A floor robot's rotating brush needs a carrier 150 mm long. Six ABS rails with hollow feet of 10.5 mm radius will be welded along its outside, in a V pattern from the middle to the ends. A plug is bonded into each end; its spigot is 17.4 mm across at the end face and narrows to 17.2 mm over 8 mm. Its flange lies on the end face, with a recess 0.5 mm deep over the outer 1.2 mm of the tube's wall. One plug takes the drive, up to 0.15 N m at 1,300 rpm, and the other a bearing pin. The tray's weight presses the brush down with less than 3 N. Dust, hair and some damp reach it. 300,000 brushes are built a year, and the toolroom has no collapsing cores.

Torsion hardly matters: 150 N mm on this tube gives about 0.2 MPa. What counts is a true outside for the rails and a bore that can be moulded.

The outside is a plain cylinder of 10.5 mm radius. The mould parts lengthwise, so it needs no draft and the rails lie flat on it all along. The bore comes from two long cores that enter from the ends and meet in the middle. Each is 75 mm long, short enough for its thickness to stay straight.

The bore tapers from 17.4 mm at the ends to 15.9 mm in the middle, which lets the cores out and suits the plugs' spigots. The wall is therefore 1.8 mm at the ends and 2.55 mm in the middle, enough to back the welds. I choose ABS, which welds well to rails of the same plastic. The gate sits on an end face, where no rail covers it. It must lie in the outer 1.2 mm of the wall and leave a mark less than 0.5 mm high, so that the recess in the plug's flange clears it.

The part in CadQuery (millimetres):

```python
"""Brush core."""

import cadquery as cq

CORE_R = 10.5
BRUSH_HALF = 75


def make_brush_core():
    return (
        cq.Workplane("XZ")
        .polyline([
            (CORE_R, -BRUSH_HALF),
            (CORE_R, BRUSH_HALF),
            (CORE_R - 1.8, BRUSH_HALF),
            (CORE_R - 2.55, 0),
            (CORE_R - 1.8, -BRUSH_HALF),
        ])
        .close()
        .revolve(360, (0, 0), (0, 1))
    )


result = make_brush_core()
```
